A control cabinet stands on a plinth 200 mm high, and this part closes half the height of the opening at its side; 1200 are needed a year. Measured from the middle of the opening, the upright legs of the two plinth corners begin 118 mm to each side, have flush outer faces, and carry an M5 thread each at 131 mm, in the middle of the 100 mm of height that one cover may fill. It comes off often for cable work, is knocked by boots and brooms in a dusty hall, and has 40 mm of free depth behind the opening.

The cover must bridge 236 mm between the legs and shrug off knocks, so I fold it from 1.5 mm DC01 steel, laser cut and powder coated. It is 99 high, which leaves 1 mm to the next cover.

The long edges are folded back to a depth of 15 and stiffen the span. They are 230 long and stop 3 mm short of each leg, so the cover can be put straight on.

Beyond them the sheet runs on flat to 152 mm from the middle, and overlaps each leg by 34 mm. A 2 mm gap separates the flat ends from the folds, so the press brake bends only the middle. The two holes are 6.2 for M5 screws, which lets the cover be set level before tightening.

The model, in CadQuery:

```python
"""Side plinth cover."""

import cadquery as cq

FRAME_D = 464  # 500 over doors and rear panel
SHEET = 1.5
BEND_R = 2  # inside radius
CLEAR = 6.2
CORNER_W = 114
COVER_H, COVER_END, COVER_SCREW = 99, 80, 101  # plinth covers: height; end and screw from the corner
DEPTH = 15
BOTH = (-1, 1)

relief = BEND_R + 1.5 * SHEET  # from the outer face: half a thickness past the bend
reach = FRAME_D / 2
channel_l = 2 * (reach - CORNER_W - 3)
cover_l = 2 * (reach - COVER_END)
end_l = CORNER_W + 1 - COVER_END

# channel with bent flanges
inside = (
    cq.Workplane("XY", origin=(0, 0, SHEET))
    .box(channel_l + 2, COVER_H - 2 * SHEET, DEPTH, centered=(True, True, False))
    .edges("|X and <Z")
    .fillet(BEND_R)
)
channel = (
    cq.Workplane("XY")
    .box(channel_l, COVER_H, DEPTH, centered=(True, True, False))
    .edges("|X and <Z")
    .fillet(BEND_R + SHEET)
    .cut(inside)
)

web = cq.Workplane("XY").rect(cover_l, COVER_H - 2 * relief).extrude(SHEET)

# flat ends lie on the corners
ends = (
    cq.Workplane("XY")
    .pushPoints([(s * (reach - COVER_END - end_l / 2), 0) for s in BOTH])
    .rect(end_l, COVER_H)
    .extrude(SHEET)
)

screws = (
    cq.Workplane("XY")
    .pushPoints([(s * (reach - COVER_SCREW), 0) for s in BOTH])
    .circle(CLEAR / 2)
    .extrude(SHEET)
)

result = channel.union(web).union(ends).cut(screws)
```
